A shallow tray hangs under a chain hoist and keeps oil off open wine bottles. It has a flat floor and four sloping panels. Design the panel that rises from the floor's longer edge.
- The floor's edge is 360 mm long. From it the panel runs outward 400 mm in plan, rising at 10°.
- Its two neighbours meet it along lines at 45° in plan from the floor's corners. All joints are welded and must hold oil.
- The outer edge, 1160 mm long, must keep drips in when the tray sways, and hands grip it.
- It carries only its own weight, some control cables on its slope and a careless hand.
- The tray is wiped down with cleaning agents and sits above open bottles, so no flaking coat. 30 a year.

Unrolled, the panel is a trapezium: 360 mm at the bottom, 1160 mm at the top, and 400 / cos 10° = 406 mm up the slope. It is cut 0.05 mm short on each side, so that the welded seams close without forcing.

A flat free edge of 1160 mm in thin sheet would flap. The panel therefore ends in a rim with an 18 mm straight part, folded up by 80°. Added to the slope of 10°, the rim stands upright. It stiffens the edge and holds back oil when the tray tilts. The bend carries the rim's inner face 2 × (1 - sin 10°) = 1.65 mm outward, so rims only as long as their folds would leave a gap of 2.4 mm between neighbours at each corner. This rim is therefore 1.65 mm longer at both ends, 1163.2 mm in all, and the bend widens to meet it. The same 1.65 mm is asked of the designer of the neighbouring panels. Less than 0.3 mm then stays open at the corners, and the weld closes it.

Stainless 304 of 1.5 mm welds easily and needs no paint over the bottles. The blank is laser-cut and folded once, with an inner radius of 2 mm. The whole tray is pickled and passivated after welding, because the heat spoils the steel's protection beside the seams. The rim's upper edges are broken by 0.3 mm, because hands grip it.

CAD program (build123d, mm):

```python
"""Tray side."""

import math
from functools import cache
from build123d import *

EDGE_BREAK = 0.3  # on cut sheet edges that a hand or a cable meets
TRAY_L, TRAY_W, TRAY_T, TRAY_R, TRAY_RUN, TRAY_SLOPE, TRAY_RIM = 1040, 1160, 1.5, 2, 400, 10, 18
TRAY_SEAM = 0.05
Z = Vector(0, 0, 1)
O = Vector(0, 0, 0)


def prism(points, deep, plane=Plane.XY, r=0, mode=Mode.ADD):
    with BuildSketch(plane) as outline:
        Polygon(*points, align=None)
        if r:
            fillet(outline.vertices(), r)
    extrude(outline.sketch, amount=deep, dir=plane.z_dir, mode=mode)


def fold(edge, t, r, angle, straight):
    """Adds a bend and a flange to a sheet. edge: its ends on the underside, metal to the left, and the sheet's up.
    A positive angle folds up. Gives the flange's free edge, for the next fold."""
    a, b, up = (Vector(v) for v in edge)
    out = (b - a).normalized().cross(up)
    plane, turn = Plane(origin=a, x_dir=out, z_dir=out.cross(up)), math.radians(angle)
    centre = t + r if angle > 0 else -r

    def spot(high, share, on=0):
        swung = share * turn
        return ((centre - high) * math.sin(swung) + on * math.cos(turn), centre - (centre - high) * math.cos(swung) + on * math.sin(turn))

    with BuildSketch(plane) as section:
        with BuildLine():
            for high in (0, t):
                ThreePointArc(spot(high, 0), spot(high, 0.5), spot(high, 1))
            Line(spot(0, 0), spot(t, 0))
            Polyline(spot(0, 1), spot(0, 1, straight), spot(t, 1, straight), spot(t, 1))
        make_face()
    extrude(section.sketch, amount=(b - a).length, dir=(b - a).normalized())
    end = plane.from_local_coords(spot(0, 1, straight))
    return end, end + (b - a), up * math.cos(turn) - out * math.sin(turn)


def break_edges(rims, size):
    """Chamfers these cut edges or outlines; size 0 leaves the blank as it is cut."""
    if size:
        chamfer(list(dict.fromkeys(edge for rim in rims for edge in rim.edges())), size)


def outlines(piece, way, levels=(0, -1)):
    """The outlines of the faces that lie square to way, at these of their levels along it."""
    stacked = piece.faces().filter_by(Axis(O, way)).group_by(Axis(O, way))
    return [face.outer_wire() for level in levels for face in stacked[level]]


TRAY_FLOOR = (TRAY_L - 2 * TRAY_RUN, TRAY_W - 2 * TRAY_RUN)
TRAY_UP = Z.rotate(Axis.X, -TRAY_SLOPE)  # the way that a panel's rim points


def tray_panel(inner):
    """One slope of the tray that keeps chain oil off the bottles, from its low edge at y = 0."""
    low, slant = inner / 2 - TRAY_SEAM, TRAY_RUN / math.cos(math.radians(TRAY_SLOPE))
    high = low + TRAY_RUN
    prism([(-low, 0), (low, 0), (high, slant), (-high, slant)], TRAY_T)
    out = TRAY_R * (1 - math.sin(math.radians(TRAY_SLOPE)))  # the bend carries the rim's inner face this far outward
    rim = high + out  # so that neighbouring rims meet at the corners
    fold(((rim, slant), (-rim, slant), Z), TRAY_T, TRAY_R, 90 - TRAY_SLOPE, TRAY_RIM)
    for s in (-1, 1):  # the bend widens from the slope to the rim, clear of the neighbour's
        prism([(s * high, slant), (s * (rim + out), slant - TRAY_R), (s * (rim + out), slant + 2 * TRAY_R)], TRAY_RIM,
              Plane.XY.offset(-TRAY_T), mode=Mode.SUBTRACT)


@cache
def make_tray_side(edge=EDGE_BREAK):
    with BuildPart() as panel:
        tray_panel(TRAY_FLOOR[1])
        break_edges(outlines(panel, TRAY_UP, [-1]), edge)
    return panel.part


result = make_tray_side()
```
